A plush puppy wears a red strawberry on its chest that glows when the toy is on. Children will try to pull it off.

- Seen from the front, the opening in the 1 mm plush is a strawberry shape about 23 mm wide and 18 mm high. It reaches 8.7 mm above the centre line of the slot named below, and 9.7 mm under it. The part's edge must stay hidden under the plush.
- It sits on a flat 2 mm pad of the body shell, which has a central slot 15.8 mm wide and 3.6 mm high. Behind that lies a 2 mm backing plate with two 3.3 mm holes, 6.2 mm to each side of the centre.
- Behind the plate there is room for two toothed push-on rings, made for 3 mm stems and 0.95 mm deep.
- A 3 mm red lamp on the centre line reaches 0.2 mm past the pad's front face.
- Pull: 90 N forward.
- Indoor use, ages three and up; 200,000 a year.

It has to let light through and survive a 90 N pull, so I choose polycarbonate, tinted dark red. Acrylic would be clear enough but is more brittle at the pegs.

The outline is 24 × 19 mm, a little larger than the opening. The sides stand 1.9 to 3.8 mm high, so the 1 mm plush doesn't lap over the front: it stretches round the sides and hides the edge that lies on the pad. The front is a dome of 21 mm radius, 5.8 mm high, covered with scales that stand 0.5 mm proud. They come straight from the mould and break up the view of the lamp.

The back is hollowed to a 2 mm wall over the middle. That gives the lamp's tip room and avoids a thick lump in the middle. Outside the hollow, which is 14.4 mm across, the part stays solid and up to 4.5 mm thick. It may sink there as it cools, so it needs a long hold under pressure, and the first mouldings must be checked beside the pegs.

Two pegs, 6.4 mm long, pass through pad and plate and leave 2.4 mm for the rings. They taper from 3.1 to just under 3 mm. Each carries 45 N, or about 6.5 MPa, which polycarbonate bears easily. That says nothing of the rings' grip on the smooth pegs, which is likely to give first. It is still to be tested: a moulded lens, held by its rings, must stand the 90 N.

The part in CadQuery (millimetres):

```python
"""Chest lens. Its back lies on the pad's front face at z = 0; +Z is forward, +Y is up, and the pegs stand on the slot's centre line, y = 0."""

import math
import cadquery as cq

STEM_D = 3
STEM_L = 4.6
STEM_SEAT = 2.2
LENS_HIGH = 5.8
LENS_R = 21
LENS = ((0, 9), (7, 7.8), (12, 2.5), (10, -4.5), (4.5, -8.7), (0, -10))  # half the strawberry
SCALE_PITCH, SCALE_ROW, SCALE_R, SCALE_HIGH = 3.6, 2.4, 2.1, 0.5
LENS_PEG = 6.2
LENS_PAD = 2
HOLDER_T = 2
RIB_DRAFT = 0.6
LEAD = 0.3


def peg(spot, d, start, end, draft=RIB_DRAFT, tip=0.0):
    """A round post or core pin, with an optional chamfer at its tip."""
    r, way = d / 2, math.copysign(1, end - start)
    far = r - abs(end - start) * math.tan(math.radians(draft))
    points = [(0, start), (r, start), *([(far, end - way * tip), (far - tip, end)] if tip else [(far, end)]), (0, end)]
    return cq.Workplane("XZ", origin=(*spot, 0)).polyline(points).close().revolve(360, (0, 0), (0, 1))


def lobed(half, size=1.0, z=0.0):
    """A smooth outline through the points of its right half."""
    points = [*half[::-1], *[(-x, y) for x, y in half[1:-1]]]
    edge = cq.Edge.makeSpline([cq.Vector(x * size, y * size, z) for x, y in points], periodic=True)
    return cq.Wire.assembleEdges([edge])


def bead(radius, low, at):
    """The cap of a ball that lies above low."""
    return cq.Workplane(at).sphere(radius, angle1=math.degrees(math.asin(low / radius)), angle2=90)


crown = LENS_HIGH - LENS_R
centre = cq.Plane.XY((0, 0, crown))
spots = [((column + row % 2 / 2) * SCALE_PITCH, row * SCALE_ROW + 0.6) for row in range(-4, 4) for column in range(-3, 4)]

outline = cq.Solid.makeLoft([lobed(LENS, size, z) for z, size in ((-1, 1), (8, 0.98))])
lens = bead(LENS_R, -crown, centre).intersect(cq.Workplane(obj=outline))

field = cq.Solid.extrudeLinear(lobed(LENS, 0.83, -1), [], cq.Vector(0, 0, 2))
for x, y in spots:
    if field.isInside(cq.Vector(x, y, 0)):
        out = cq.Vector(x, y, math.sqrt(LENS_R ** 2 - x * x - y * y)).normalized()
        at = cq.Plane(
            origin=cq.Vector(0, 0, crown) + out * (LENS_R + SCALE_HIGH - SCALE_R),
            xDir=cq.Vector(0, 1, 0) - out * out.y,
            normal=out,
        )
        lens = lens.union(bead(SCALE_R, SCALE_R - 2 * SCALE_HIGH, at))  # the scales

lens = lens.cut(bead(LENS_R - 2, -crown - 1, centre).intersect(peg((0, 0), 14.4, -1, 8, 2)))

for x in (LENS_PEG, -LENS_PEG):
    lens = lens.union(peg((x, 0), STEM_D + 0.3, 3.6, 0, 0))
    lens = lens.union(peg((x, 0), STEM_D + 0.1, 0, STEM_SEAT - STEM_L - LENS_PAD - HOLDER_T, tip=LEAD))  # its draft brings it to the stem's size at the ring

result = lens
```
